Seal the power lead of a servo motor where it enters its outlet box. Heights are above the housing's flat face.

- Lead: round, 6.3 mm, horizontal, with its axis at 6.7 mm.
- Box wall: 1.8 mm thick, leaning inward 3°. Its opening is 9.2 wide, round above about the lead's axis, and open downward, because the box is lowered over the lead.
- Floor: a flat gasket, whose top is at 0.8 mm once the box is screwed down.
- Ceiling behind the wall: 11.2 mm. Behind the wall there are 3.6 mm before the next rib, and 19 mm across.
- Pull on the lead is taken elsewhere.
- Coolant splashes and dust, about 95 °C. The lead's end is still bare when the part goes on.
- 20,000 a year.

Because the opening is open at the bottom, a round grommet would leave gaps beside the lead. This one fills the whole arch: its nose is 9.6 mm wide, 0.2 mm over the opening on each side, with the same round top and the same widening foot.

The nose alone could be pushed out through the wall. Behind it stands a block 13 mm wide and 3.4 long, which overlaps the opening by 1.9 mm on each side. It reaches from the gasket to 0.2 mm above the ceiling, so lowering the box presses it down on the gasket and closes the joint between them.

The bore is 5.9 mm, also 0.2 mm tight all round. It needs no slit, since it is threaded on from the lead's end. NBR resists oil and coolant. The part is moulded along the lead's direction and parted at the block's rear, where no sealing edge suffers from flash.

The part in build123d (millimetres):

```python
"""Power grommet."""

import math
from build123d import *

MOULD_DRAFT = 1
WALL = 1.8
GASKET_GAP = 0.8
POWER_L = 24
POWER_H = 13
POWER_END_DRAFT = 3
POWER_LEAD_D, POWER_LEAD_Z, ARCH_W, ARCH_SET_BACK = 6.3, 6.7, 9.2, 0.8
GROMMET_W, GROMMET_L, GROMMET_SQUEEZE = 13, 3.4, 0.2  # the squeeze is on each face


def lean(height, angle):
    return height * math.tan(math.radians(angle))


def arch(width, y):
    """The opening for the power lead: round above, and open to the underside."""
    foot = lean(POWER_LEAD_Z, MOULD_DRAFT)
    with BuildSketch(Plane.XZ.offset(-y)) as sketch:
        Polygon((-width / 2 - foot, GASKET_GAP), (width / 2 + foot, GASKET_GAP), (width / 2, POWER_LEAD_Z), (-width / 2, POWER_LEAD_Z), align=None)
        with Locations((0, POWER_LEAD_Z)):
            Circle(width / 2)
    return sketch.sketch


inside = -POWER_L / 2 + WALL + lean(POWER_H / 2, POWER_END_DRAFT)
with BuildPart() as grommet:
    extrude(arch(ARCH_W + 2 * GROMMET_SQUEEZE, ARCH_SET_BACK - POWER_L / 2), amount=WALL, dir=(0, 1, 0))
    with BuildSketch(Plane.XZ.offset(-inside)):  # the block behind the wall
        with Locations((0, GASKET_GAP)):
            RectangleRounded(GROMMET_W, POWER_H - WALL + GROMMET_SQUEEZE - GASKET_GAP, 1, align=(Align.CENTER, Align.MIN))
    extrude(amount=-GROMMET_L)
    with Locations(Plane.XZ):
        with Locations((0, POWER_LEAD_Z)):
            Hole(POWER_LEAD_D / 2 - GROMMET_SQUEEZE)

result = grommet.part
```
